We need 3,600 blocks a year to hold transformer coils down. Each sits between a coil's top and a steel clamp 55 above it, and must press on two windings separately.

Datum: coil top, midway across the air gap between the windings. The inner winding lies from -34.5 to -10.5, the outer from 10.5 to 30.5. The gap between them must stay open to air.

Each winding has its own stack of disc springs, 20 across and 19.5 high as fitted, on a 20 x 2 washer. A stack pushes against the clamp with 1.5 kN as fitted, and with 1.9 kN after 1.5 of further travel. There the block itself must stop on the clamp.

The clamp has a 9 mm locating hole on the datum, in 5 mm plate, and is flat for 16 to one side of it. Other parts begin at ±32 across the windings.

The assembly is dipped in varnish and baked; none may set round the springs, which come packed with grease to keep it from between the discs. Insulation class: 220.

The block has to insulate, stay hard when hot and carry compression, so it is sawn from pultruded glass bar with the fibres upright, then milled and drilled.

It is 28 x 60 mm and 53.5 high, which leaves the 1.5 mm of travel under the clamp. An arch 20 wide and 30 high opens the air gap and forms two legs, one on each winding. At the end of the travel a leg bears with 1,900 / (20 x 28) = 3.4 MPa.

Behind each leg is a pocket 20.5 across and 20 deep. Washer and springs stand 21.5 high, so they project by exactly the 1.5 mm travel. The pockets are 34 apart, which leaves room for an 8 mm peg between them and 2.75 mm of wall outside.

An 8 mm drain from each pocket breaks into the arch, so varnish runs out. The peg is 12 long and reaches right through the clamp's plate.

CAD program (build123d, mm):

```python
"""Spring block. The upper coil block, with a pocket for a spring stack behind each leg. The pockets drain into the arch, so that no resin sets in them.

Drawn upside down: z = 0 is the coil's top, the clamp lies toward -z, and y runs across the windings.
"""

from build123d import *

WASHERS = {  # bore, outside, thickness; sprung washers are drawn pressed flat
    "Washer M8": (8.4, 16, 1.6),
    "Washer M10": (10.5, 20, 2),
    "Washer M12": (13, 24, 2.5),
    "Large washer M8": (8.4, 24, 2),
    "Large washer M10": (10.5, 30, 2.5),
    "Large washer M12": (13, 37, 3),
    "Toothed lock washer M8": (8.4, 15, 0.8),
    "Conical washer M8": (8.4, 18, 2),
    "Conical washer M10": (10.5, 23, 2.5),
    "Conical washer M12": (13, 29, 3),
}
BLOCK_T, BLOCK_W, BLOCK_ROOM, ARCH_W, ARCH_H = 28, 60, 55, 20, 30  # ROOM: from coil to clamp
PEG_D, PEG_L = 8, 12
BLOCK_GAP = 1.5  # the springs' travel until the block stops on the clamp
BLOCK_H = BLOCK_ROOM - BLOCK_GAP
STACK_H = 19.5
POCKET_D, POCKET_PITCH, POCKET_DEPTH = 20.5, 34, STACK_H + WASHERS["Washer M10"][2] - BLOCK_GAP
POCKET_DRAIN_D, POCKET_DRAIN_PITCH, POCKET_DRAIN_DEPTH = 8, 24, 30  # from under the bore of each stack into the arch
ON_BASE = (Align.CENTER, Align.CENTER, Align.MIN)
UNDER_BASE = (Align.CENTER, Align.CENTER, Align.MAX)


def make_coil_block():
    """One leg bears on each winding's filler or collar at z = 0. Air reaches the side ducts through the arch; the peg sits in the clamp."""
    with BuildPart() as block:
        Box(BLOCK_T, BLOCK_W, BLOCK_H, align=UNDER_BASE)
        Box(BLOCK_T, ARCH_W, ARCH_H, align=UNDER_BASE, mode=Mode.SUBTRACT)
        with Locations((0, 0, -BLOCK_H)):
            Cylinder(PEG_D / 2, PEG_L, align=UNDER_BASE)
    return block.part


with BuildPart() as block:
    add(make_coil_block())
    with Locations((0, 0, -BLOCK_H)), GridLocations(0, POCKET_PITCH, 1, 2):
        Cylinder(POCKET_D / 2, POCKET_DEPTH, align=ON_BASE, mode=Mode.SUBTRACT)
    with Locations((0, 0, -BLOCK_H)), GridLocations(0, POCKET_DRAIN_PITCH, 1, 2):
        Cylinder(POCKET_DRAIN_D / 2, POCKET_DRAIN_DEPTH, align=ON_BASE, mode=Mode.SUBTRACT)

result = block.part
```
